Inside each wheel drive, a motor pinion turns this gear, which turns the shaft to the hub's reducer. Two a unit, 800 a year.

Take the shaft's shoulder as datum and measure toward the shaft's end.
- Shaft: 12 mm across. A circlip holds the gear from 17 mm on. A key 4 mm wide and 14 mm long lies midway between shoulder and circlip and stands 1.5 mm proud.
- Pinion: module 1, 20 teeth, 20 degrees pressure angle, axis 40 mm away, teeth from 6 to 18 mm.
- Room: a 28 mm bore for the first 4 mm, then a chamber 65 mm across from 5 to 22 mm.

The reduction is 3:1. The gear carries 3.6 N m at 1000 rpm, twice that at peak, in both directions and in grease.

The pinion and the 3:1 ratio ask for 60 teeth of module 1, which makes the gear 62 mm across its tips and leaves 1.5 mm to the chamber wall. The tooth force is small: 3.6 N m at a 30 mm radius is 120 N. A face 10 mm wide is ample, and the pinion's teeth overlap it at both ends.

The key needs more length than the teeth do. A hub 21 mm across extends the gear to 17 mm, so it fills the space from shoulder to circlip and covers the whole key. The hub reaches into the 28 mm bore with room round it. On the key's flank, 600 N over 10 x 1.5 mm is 40 MPa, and 80 MPa at peak.

Six 11 mm holes go through the web. The blank is turned and drilled, its keyway broached and its teeth hobbed. 16MnCr5 is then case hardened, and the bore ground.

CAD program (FreeCAD, mm):

```python
"""Input gear. z = 0 is the toothed face at the circlip, 17 mm from the shaft's shoulder; Z points back to the shoulder."""

import FreeCAD as App
import Part
from FreeCAD import Vector
from math import acos, cos, pi, radians, sin, tan

LEAD_IN = 0.5
BACKLASH = 0.08
MODULE = 1
GEAR_TEETH = 60
GEAR_FACE = 10
GEAR_BORE = 12
GEAR_KEYWAY = 7.8
GEAR_HOLE_D = 11
GEAR_HOLE_PCD = 37
GEAR_HUB_D, GEAR_L = 21, 17
KEY_W = 4


def polar(d, count, start=0):
    """Evenly spaced places on a circle of diameter d."""
    return [Vector(d / 2 * cos(radians(start + 360 * k / count)), d / 2 * sin(radians(start + 360 * k / count)), 0) for k in range(count)]


def tip_d(module, teeth, shift=0):
    return module * (teeth + 2 + 2 * shift)


# Diameter, z and corner size: positive for a chamfer, negative for a fillet
GEAR_SECTION = [(GEAR_BORE, 0, LEAD_IN), (tip_d(MODULE, GEAR_TEETH), 0, LEAD_IN), (tip_d(MODULE, GEAR_TEETH), GEAR_FACE, LEAD_IN),
                (GEAR_HUB_D, GEAR_FACE, -1), (GEAR_HUB_D, GEAR_L, LEAD_IN), (GEAR_BORE, GEAR_L, LEAD_IN)]


def half_section(corners):
    """A face to revolve about Z, with square corners chamfered or filleted."""
    points = [Vector(d / 2, 0, z) for d, z, size in corners]
    cuts = []
    for i, (d, z, size) in enumerate(corners):
        corner = points[i]
        before = corner + (points[i - 1] - corner).normalize() * abs(size)
        after = corner + (points[(i + 1) % len(points)] - corner).normalize() * abs(size)
        if size > 0:
            edge = Part.LineSegment(before, after).toShape()
        else:
            center = before + after - corner
            middle = center + (corner - center).normalize() * abs(size)
            edge = Part.Arc(before, middle, after).toShape()
        cuts.append((before, edge, after))
    edges = []
    for i, (before, edge, after) in enumerate(cuts):
        edges.append(edge)
        edges.append(Part.LineSegment(after, cuts[(i + 1) % len(cuts)][0]).toShape())
    return Part.Face(Part.Wire(edges))


def tooth_outline(module, teeth, shift=0, thinner=BACKLASH, root=None, tip=None):
    """A gear of 20 degrees pressure angle, with a tooth on +X."""
    angle, pitch_r = radians(20), module * teeth / 2
    base = pitch_r * cos(angle)
    root, tip = root or pitch_r + module * (shift - 1.25), tip or pitch_r + module * (shift + 1)
    half = (module * (pi / 2 + 2 * shift * tan(angle)) - thinner) / (2 * pitch_r) + tan(angle) - angle
    start = max(base, root)

    def flank(r, side, k):
        roll = acos(min(base / r, 1))
        turn = 2 * pi * k / teeth + side * (half - tan(roll) + roll)
        return Vector(r * cos(turn), r * sin(turn), 0)

    def middle(r, k):
        return Vector(r * cos(2 * pi * k / teeth), r * sin(2 * pi * k / teeth), 0)

    edges = []
    for k in range(teeth):
        if start > root:
            edges.append(Part.LineSegment(flank(root, -1, k), flank(start, -1, k)).toShape())
        edges.append(Part.Arc(*[flank(r, -1, k) for r in (start, (start + tip) / 2, tip)]).toShape())
        edges.append(Part.Arc(flank(tip, -1, k), middle(tip, k), flank(tip, 1, k)).toShape())
        edges.append(Part.Arc(*[flank(r, 1, k) for r in (tip, (start + tip) / 2, start)]).toShape())
        if start > root:
            edges.append(Part.LineSegment(flank(start, 1, k), flank(root, 1, k)).toShape())
        edges.append(Part.Arc(flank(root, 1, k), middle(root, k + 0.5), flank(root, -1, k + 1)).toShape())
    return Part.Face(Part.Wire(edges))


def tooth_gaps(module, teeth, width, shift=0):
    """What the hob takes from a blank."""
    outline = tooth_outline(module, teeth, shift, tip=tip_d(module, teeth, shift) / 2 + 0.05 * module)
    ring = Part.makeCylinder(tip_d(module, teeth, shift) / 2 + module, width)
    return ring.cut(outline.extrude(Vector(0, 0, width)))


gear = half_section(GEAR_SECTION).revolve(Vector(0, 0, 0), Vector(0, 0, 1), 360)
# Half a tooth round, so that the seam falls in a gap and in the keyway
gear.rotate(Vector(0, 0, 0), Vector(0, 0, 1), 180 / GEAR_TEETH)
gear = gear.cut(Part.makeBox(GEAR_KEYWAY, KEY_W, GEAR_L, Vector(0, -KEY_W / 2, 0)))
gear = gear.cut(tooth_gaps(MODULE, GEAR_TEETH, GEAR_FACE))
for place in polar(GEAR_HOLE_PCD, 6, 30):
    gear = gear.cut(Part.makeCylinder(GEAR_HOLE_D / 2, GEAR_L, place))

result = gear
Part.show(result)
```
